- Holds the column of a swinging drive arm upright on the base of an armature tester.
- Datum: the column's axis and the base's top face.
- Column: steel, its lowest 78 mm ground to 39.99 mm. Its heading is set at assembly, to square the arm to the work, and must then hold. It must come out again for service.
- Base: aluminium, 15 mm thick, with four M6 threads on a 64 mm square round the axis.
- A hand may push with 150 N on the arm's end: 540 mm above the base with the arm open, which makes 81 N m of overturning, or sideways 284 mm from the axis with it closed, which makes 43 N m of twist.
- A lever on the arm sweeps down to 104 mm above the base, so stay below 100 mm.
- Copper dust, light oil.
- 60 a year.

The column must be turned to its heading and then locked, which asks for a clamp and not a press fit. I mill the foot from C45 as one piece: an 80 mm square flange, 13 mm thick, under a 76 mm boss that rises to 78 mm. The bore is 40 H7.

The lower 38 mm of the bore is a closed ring that keeps the column upright. Above it, a 1.5 mm slit in front and a level cut of the same width free two jaws, and two M6 screws draw them together.

The 43 N m of twist asks for 43/0.020 = 2.2 kN of friction. Two screws at about 8 kN each, on both sides of the column at a friction of 0.12, give 2 × 16 × 0.12 = 3.8 kN. That is an estimate, to be tested.

Four M6 screws hold the flange. Under 81 N m, the far pair, 72 mm from the tipping edge, carries 81/(2 × 0.072) = 560 N each.

The model, in build123d:

```python
"""Column foot."""

from build123d import *

UP = (0, 0, 1)
RIGHT = (1, 0, 0)
BACK = (0, 1, 0)
BOTH = (-1, 1)
STANDING = (Align.CENTER, Align.CENTER, Align.MIN)
HANGING = (Align.CENTER, Align.CENTER, Align.MAX)
PITCH = {3: 0.5, 4: 0.7, 5: 0.8, 6: 1, 8: 1.25, 10: 1.5, 12: 1.75}
TAP_DRILL = {3: 2.5, 4: 3.3, 5: 4.2, 6: 5, 8: 6.8, 10: 8.5, 12: 10.2}
CLEARANCE = {3: 3.4, 4: 4.5, 5: 5.5, 6: 6.6, 8: 9}
COUNTERBORE = {3: 6, 4: 7.5, 6: 11}
DRILL_POINT = 0.3  # length of a 118 degree point, in diameters
EDGE = 1
COLUMN_D = 40
SOCKET_FLANGE, SOCKET_FLANGE_T = 80, 13
SOCKET_D, SOCKET_H = 76, 78
SOCKET_BOLTS = [(s * 32, t * 32) for s in BOTH for t in BOTH]
SOCKET_BOLT_SINK = 6.5
SOCKET_LUG_W, SOCKET_SLIT_W, SOCKET_SLIT_H = 35, 1.5, 38
SOCKET_LUG_FILLET = 10.5
SOCKET_PINCH_AT, SOCKET_PINCH_PITCH, SOCKET_POCKET_W = (-31, 62), 14, 12  # y and height between the two pinch screws
SOCKET_PINCH = [(SOCKET_PINCH_AT[0], SOCKET_PINCH_AT[1] + s * SOCKET_PINCH_PITCH / 2) for s in BOTH]
SOCKET_PINCH_SEAT, SOCKET_PINCH_THREAD_L = 11, 11  # from the slit's middle


def at(point, axis=UP, x_dir=None):
    """The place whose z axis points along axis."""
    return Location(Plane(point, x_dir=x_dir or (BACK if abs(axis[0]) == 1 else RIGHT if axis[0] == 0 else UP), z_dir=axis))


def across(width):
    return -width / 2, width / 2


def block(x, y, z, mode=Mode.ADD):
    """A box between two values on each axis."""
    with Locations((min(x), min(y), min(z))):
        Box(abs(x[1] - x[0]), abs(y[1] - y[0]), abs(z[1] - z[0]), align=Align.MIN, mode=mode)


def disc(d, z0, z1, mode=Mode.ADD):
    """A round step on the z axis."""
    with Locations((0, 0, min(z0, z1))):
        Cylinder(d / 2, abs(z1 - z0), align=STANDING, mode=mode)


def bore(points, face, d, depth):
    """Flat-bottomed or through holes in the face that looks along face."""
    with Locations(*[at(p, face) for p in points]):
        Cylinder(d / 2, depth, align=HANGING, mode=Mode.SUBTRACT)


def drill(points, face, d, depth):
    """Blind holes that end in the drill's point."""
    bore(points, face, d, depth)
    with Locations(*[at(p, face) * Pos(0, 0, -depth) for p in points]):
        Cone(0, d / 2, DRILL_POINT * d, align=HANGING, mode=Mode.SUBTRACT)


def tap(points, face, m, depth):
    """Blind tapped holes, drilled three pitches deeper than the thread."""
    bore(points, face, m, depth)
    drill(points, face, TAP_DRILL[m], depth + 3 * PITCH[m])


def counterbore(points, face, m, through, sink):
    bore(points, face, CLEARANCE[m], through)
    bore(points, face, COUNTERBORE[m], sink)


def rims(part, d, z):
    """The round edges of that diameter at that height."""
    return part.edges().filter_by(GeomType.CIRCLE).filter_by(lambda e: abs(e.radius - d / 2) < 0.001 and abs(e.arc_center.Z - z) < 0.001)


def socket_boss():
    """With a lug in front, for the pinch screws, and one behind."""
    with BuildSketch() as boss:
        Circle(SOCKET_D / 2)
        Rectangle(SOCKET_LUG_W, SOCKET_FLANGE)
        corners = boss.vertices().group_by(Axis.Y)
        fillet(corners[1] + corners[-2], SOCKET_LUG_FILLET)
    return boss.sketch


with BuildPart() as foot:
    Box(SOCKET_FLANGE, SOCKET_FLANGE, SOCKET_FLANGE_T, align=STANDING)
    extrude(socket_boss(), amount=SOCKET_H)
    disc(COLUMN_D, 0, SOCKET_H, Mode.SUBTRACT)  # H7
    chamfer(rims(foot, COLUMN_D, SOCKET_H), EDGE)
    counterbore([(x, y, SOCKET_FLANGE_T) for x, y in SOCKET_BOLTS], UP, 6, SOCKET_FLANGE_T, SOCKET_BOLT_SINK)
    with BuildSketch(Plane.YZ.offset(SOCKET_PINCH_SEAT)):  # flat seat for the pinch screws' heads
        with Locations(SOCKET_PINCH_AT):
            SlotCenterToCenter(SOCKET_PINCH_PITCH, SOCKET_POCKET_W, rotation=90)
    extrude(amount=SOCKET_D / 2, mode=Mode.SUBTRACT)
    bore([(SOCKET_PINCH_SEAT, y, z) for y, z in SOCKET_PINCH], RIGHT, CLEARANCE[6], SOCKET_PINCH_SEAT)
    tap([(0, y, z) for y, z in SOCKET_PINCH], RIGHT, 6, SOCKET_PINCH_THREAD_L)
    block(across(SOCKET_SLIT_W), (-SOCKET_FLANGE / 2, 0), (SOCKET_SLIT_H, SOCKET_H), Mode.SUBTRACT)
    block(across(SOCKET_FLANGE), (-SOCKET_FLANGE / 2, 0), (SOCKET_SLIT_H, SOCKET_SLIT_H + SOCKET_SLIT_W), Mode.SUBTRACT)  # frees the two jaws

result = foot.part
```
